Each drawer of our training bench runs on two ball slides, and each slide needs something to be screwed to. That is your part. It spans the 850 mm between a front and a rear steel post and is welded to both.

Measure from the front post's rear face, at the slide's mid-height. The slide takes M4 screws at 40 and 260 mm, driven from the drawer's side. The face behind the slide must be flush with the posts' faces. The middle posts are 40 mm wide and carry the parts of both drawers back to back.

With 15 kg in the drawer and the drawer fully out, the front screw pushes down with 150 N and the rear one pulls up with 60 N. We need 1200 a year.

Two of these share a 40 mm post back to back, so each can be 20 mm deep at most. I use all of it: 20 x 20 mm square steel tube with a 1.2 mm wall, sawn to 850 mm and welded at both ends.

Treated as simply supported, the rail sees its largest moment at the rear screw, 6.7 N m. Divided by 0.50 cm³ that is 13 MPa, so the thin wall is ample.

A 1.2 mm wall is too thin for a useful M4 thread. The face towards the drawer therefore has two 6.2 mm holes, at 40 and 260 mm from the front end, for blind rivet nuts. The holes leave room for the powder coat, which goes on after welding, so nothing has to be masked.

CAD program (CadQuery, mm):

```python
"""Slide rail. The origin is the tube's centre: the front post's rear face is at y = -425, the drawer is on the +x side, and z is up."""

import cadquery as cq

RIVET_NUT = 6.2
FRAME_Y = 465
TUBE = 40
TUBE_WALL = 1.2
INNER_Y = FRAME_Y - TUBE
SLIDE_RAIL = 20
SLIDE_FIXED = (40, 260)


def tube(length, size, wall=TUBE_WALL):
    bore = size - 2 * wall
    outside = cq.Workplane().box(size, length, size).edges("|Y").fillet(2 * wall)
    inside = cq.Workplane().box(bore, length, bore).edges("|Y").fillet(wall)
    return outside.cut(inside)


holes = (
    cq.Workplane("YZ")
    .pushPoints([(y - INNER_Y, 0) for y in SLIDE_FIXED])
    .circle(RIVET_NUT / 2)
    .extrude(SLIDE_RAIL / 2)
)

rail = tube(2 * INNER_Y, SLIDE_RAIL).cut(holes)

result = rail
```
